Two slit valves per machine, 24 a year, each need the plate that closes the slit. Use the slit's centre as datum: x across, z up, y toward the seat.

The slit is 350 x 50 mm, in a flat aluminium wall. A moulded rubber seal is bought for it: centreline 362 x 62 mm with 16 mm corner radius, foot 4.5 mm wide, bead 3.3 mm high. It rides on your plate and should be squeezed by a fifth, with metal then meeting metal.

A stem carries the plate from behind. Its flat lies 14 mm from the seat when shut, with clearance holes for M6 at x = 0, z = −18 and +12. The stem presses with 620 N. Air adds about 2,200 N in the same direction.

One plate moves in vacuum, the other in clean air, each in a chamber 396 mm wide that leaves z = ±45 free. No leak path may run through it.

The plate fills the 14 mm between stem and seat. When only the stem presses, the seal pushes the two ends back. Each half is a cantilever of 181 mm with 1.7 N/mm on it. It bends by 1.7 × 181⁴ / (8 × 69,000 × 16,900) = 0.2 mm, less than the 0.4 mm, or 13%, by which the stem alone squeezes the seal, so the ends still touch. Air pressure then closes the rest of the 0.7 mm by which the seal stands proud.

I mill it from 6061 flat bar, with the sealing face first. At 372 x 74 mm it keeps 12 mm free at each end of the chamber, and 8 mm above and below. Corner radii of 20 mm follow the seal.

The groove is 4.55 mm wide and 2.6 mm deep, four fifths of the bead's height, so the squeeze is right when the faces meet. The seal's foot is bonded to its floor.

Two M6 threads come in from the back, 9.5 mm deep. Their drillings stop about 1.6 mm short of the front, so nothing can leak through.

The part in build123d (millimetres):

```python
"""Gate plate."""

from functools import cache
from math import radians, tan
from build123d import *

SLIT_W = 350
SLIT_H = 50
COARSE = {3: 0.5, 4: 0.7, 5: 0.8, 6: 1, 8: 1.25, 10: 1.5, 12: 1.75, 16: 2}  # pitches by thread
DRILL_POINT = tan(radians(20)) / 2
MIDDLE = ((0, 0),)
UP = (0, 0, 1)
RIGHTWARD = (1, 0, 0)
REARWARD = (0, 1, 0)
WAYS = {"X": RIGHTWARD, "Y": REARWARD, "Z": UP}


def across(axis, level):
    return {"X": Plane.YZ.offset(level), "Y": Plane.XZ.offset(-level), "Z": Plane.XY.offset(level)}[axis]


def slab(w, h, a, b, at=MIDDLE, axis="Z", r=0, mode=Mode.ADD):
    with BuildSketch(across(axis, a)) as outline:
        with Locations(*at):
            RectangleRounded(w, h, r) if r else Rectangle(w, h)
    extrude(outline.sketch, b - a, dir=WAYS[axis], mode=mode)


def turned(profile, at=Location(), mode=Mode.ADD):
    """Revolves a closed profile of (radius, height) about the z axis of "at"; a third number chamfers that corner."""
    with BuildSketch(Plane.XZ) as section:
        Polygon(*(p[:2] for p in profile), align=None)
        for r, z, size in (p for p in profile if len(p) > 2):
            chamfer(section.vertices().sort_by_distance((r, z))[0], size)
    revolve(at * section.sketch, Axis.Z.located(at), mode=mode)


def sink(profile, a, b, at, axis):
    """Sinks a round form of (radius, depth) from the face at a toward b."""
    with BuildPart(mode=Mode.PRIVATE) as form:
        turned([(0, 0), *profile])
    with Locations(*(Plane(across(axis, a).from_local_coords(p), z_dir=Vector(WAYS[axis]) * (b - a)) for p in at)):
        add(form.part, mode=Mode.SUBTRACT)


def tap(d, a, b, at=MIDDLE, axis="Z", pitch=None, drilled=None):
    """A blind thread. Its core hole runs on for two pitches, or is "drilled" so deep."""
    pitch, depth = pitch or COARSE[d], abs(b - a)
    core, end = round(d - pitch + 0.001, 1), drilled or depth + 2 * pitch
    sink([(d / 2, 0), (d / 2, depth), (core / 2, depth), (core / 2, end), (0, end + DRILL_POINT * core)], a, b, at, axis)


GROOVE_DEPTH = 0.75
GROOVE_WIDTH = 1.3
CORD = 3.5
OBLONG_R = 16


def oblong_groove(w, h, face, z, into):
    with BuildSketch(across("Y", face)) as track:
        with Locations((0, z)):
            for side, mode in (1, Mode.ADD), (-1, Mode.SUBTRACT):
                RectangleRounded(w + side * GROOVE_WIDTH * CORD, h + side * GROOVE_WIDTH * CORD, OBLONG_R + side * GROOVE_WIDTH * CORD / 2, mode=mode)
    extrude(track.sketch, GROOVE_DEPTH * CORD, dir=(0, into, 0), mode=Mode.SUBTRACT)


GATE_SEAL = (SLIT_W + 12, SLIT_H + 12)
GATE_PLATE = (372, 74, 14)
GATE_SCREWS = [(0, -18), (0, 12)]


@cache
def make_gate_plate():
    w, h, t = GATE_PLATE
    with BuildPart() as plate:
        slab(w, h, -t, 0, axis="Y", r=20)
        oblong_groove(*GATE_SEAL, 0, 0, -1)
        tap(6, -t, 9.5 - t, GATE_SCREWS, "Y")
    return plate.part


result = make_gate_plate()
```
